A MIG gun is held by its neck in a split metal clamp on a welding carriage. This liner goes between them.

- Neck: 16 mm in diameter, hot in use, and at welding voltage. The clamp must stay insulated from it.
- Clamp: 22 mm bore, 29 mm long, slit along one side and closed by a hand lever.
- Lever open, the gun must slide and turn by hand while the liner stays put, and it must not drop through the clamp.
- Lever closed, it holds 28 N of gun and cable, and 3.4 N m about the neck.
- Users with other guns change the liner for one of another bore, without tools beyond the lever.
- 300 a year, plus spares.

The liner has to insulate, stand heat and pass on a clamping force. Phenolic laminate does all three, and it turns cleanly from rod.

Outside it is 21.98 mm, a sliding fit in the clamp. The bore is 16.03 mm, so an open clamp lets the neck slide and turn. That leaves a wall of 3 mm as insulation. To hold 3.4 N m at the neck's 8 mm radius takes 425 N of friction. At a coefficient of 0.2 that is about 2,100 N spread round the neck, or 1.5 MPa, little for this material.

A ring would resist the lever, so a 1.5 mm saw slit runs down one side and lets the bore close. A collar, 26 mm in diameter and 3 mm thick, rests on top of the clamp: the liner cannot fall through, and it gives fingers a hold when it is changed. Upward and against turning, a plain collar leaves only friction to hold the liner: with the lever open, a gun that is drawn up or turned can bring it along, unless fingers hold the collar down and still, right beside the neck. So a knurled M4 screw in the clamp's top holds it instead. The screw's flat head, 16 mm across, sits in a recess 1.5 mm deep in the collar's edge: the recess's floor keeps the liner from rising, and its curved wall from turning. The ledge under the head has about 13 mm² in shear, so even a pull of 100 N puts only 8 MPa on it. The head stays 3.4 mm from the neck, a little more than the wall.

The clamp's designer is asked for this screw, M4 x 10, for two M4 washers under its head, and for its thread, 10 mm deep in the clamp's top: 16 mm from the bore's axis on the side away from the slit, and 11 mm across on the side away from the lever. The washers, 1.6 mm thick together, let the head bear on the clamp, 0.1 mm clear of the recess's floor: tightened on the ledge alone, some 7 mm off its axis, it could bend the screw. It comes out by hand, so the liner still changes without tools. Changing it brings fingers right beside the neck, so the carriage's instructions must say so, and that the welding power is switched off and the neck left to cool first. They must also say that the screw, with its washers, is tightened again before the gun is moved.
 The body fills the clamp's full 29 mm. With its slit set over the clamp's own, no metal faces the neck in the bore.

The part in CadQuery (millimetres):

```python
"""Gun sleeve. Insulates the neck; sleeves of other bores take other necks, which with the wall round them must fit the clamp's 22."""

import cadquery as cq

EDGE = 0.5
SLIP = 0.02
GRIP = 0.03
SLIT = 1.5
CLAMP_W = 32
CLAMP_Y = (-18, 11)
CLAMP_BORE = 22
NECK_D = 16
KEEPER_D, KEEPER_AT, KEEPER_DEPTH = 16, (-16, -11), 1.5  # head and place of the clamp's knurled screw, and how deep it sits in the collar

collar = (
    cq.Workplane("XY", origin=(0, 0, CLAMP_Y[1]))
    .circle((CLAMP_BORE + 4) / 2)
    .extrude(3)
    .edges("%CIRCLE")
    .chamfer(EDGE)
)

sleeve = (
    cq.Workplane("XY", origin=(0, 0, CLAMP_Y[0]))
    .circle((CLAMP_BORE - SLIP) / 2)
    .extrude(CLAMP_Y[1] - CLAMP_Y[0])
    .faces("<Z")
    .edges()
    .chamfer(EDGE)
    .union(collar)
    .faces(">Z")
    .workplane(origin=(0, 0, 0))
    .hole(NECK_D + GRIP)
    .edges(cq.selectors.RadiusNthSelector(0))
    .chamfer(EDGE)
)

slit = cq.Workplane("XY").box(CLAMP_BORE, SLIT, 2 * CLAMP_W, centered=(False, True, True))

# The screw's head keeps the sleeve from rising or turning with the gun
keeper = (
    cq.Workplane("XY", origin=(*KEEPER_AT, CLAMP_Y[1] + 3))
    .circle(KEEPER_D / 2 + 0.15)
    .extrude(KEEPER_DEPTH, both=True)
)

result = sleeve.cut(slit).cut(keeper)
```
